Job: the iron core of the armature in a small two-pole series motor for a machine-tool feed. The motor gives 0.16 N m running and 0.25 N m at its peak, at up to 15,000 rpm, inside a closed and warm housing.

Neighbours, all on the shaft's axis:
- Shaft: 9 mm, knurled where the core is pressed on.
- Stator: 34 mm bore, 48 mm long, level with the core at both ends.
- Winding: 24 coils to a 24-bar commutator, two to a slot. Each slot holds 84 wires of 0.4 mm, laid in from outside by a flyer, with an insulating coat under them.

Annual need: 5,000.

At 13,000 rpm the flux in the core turns over more than 200 times a second, so solid iron would heat badly. I stack 0.5 mm sheets of M400-50A, stamped and interlocked: 96 of them for the stator's 48 mm.

Twenty-four coils at two to a slot need 12 slots. The outside is 33.2 mm, for an air gap of 0.4 mm.

The slots widen outward so that the teeth between them stay parallel, about 2.5 mm wide, and carry the flux evenly along their length. That is five sheet thicknesses, comfortable to stamp. Each slot has about 23 mm²; the 84 wires are 10.6 mm² of copper, a fill near 45%, which a flyer can wind. The wire enters through a 1.8 mm opening.

Slot corners are rounded 0.8 mm to spare the insulating coat. The 8.96 mm bore grips the knurl, and 4 mm of iron remains under the slots.

The part in CadQuery (millimetres):

```python
"""Armature core."""

import cadquery as cq

MOTOR_SHAFT_D = 9
STACK_H = 48
STATOR_BORE_R = 17
AIR_GAP = 0.4
SLOTS = 12


def armature_slot():
    slot = (
        cq.Workplane("XY")
        .polyline([(8.5, -1), (15, -2.7), (15, 2.7), (8.5, 1)])
        .close()
        .extrude(STACK_H)
        .edges("|Z")
        .fillet(0.8)
    )
    opening = (
        cq.Workplane("XY")
        .center(STATOR_BORE_R - 1, 0)
        .rect(3, 1.8)
        .extrude(STACK_H)
    )
    return slot.union(opening)


slot = armature_slot().val()

core = (
    cq.Workplane("XY")
    .circle(STATOR_BORE_R - AIR_GAP)
    .circle((MOTOR_SHAFT_D - 0.04) / 2)
    .extrude(STACK_H)
    .polarArray(0, 0, 360, SLOTS)
    .eachpoint(lambda loc: slot.moved(loc), combine="cut")
)

result = core
```
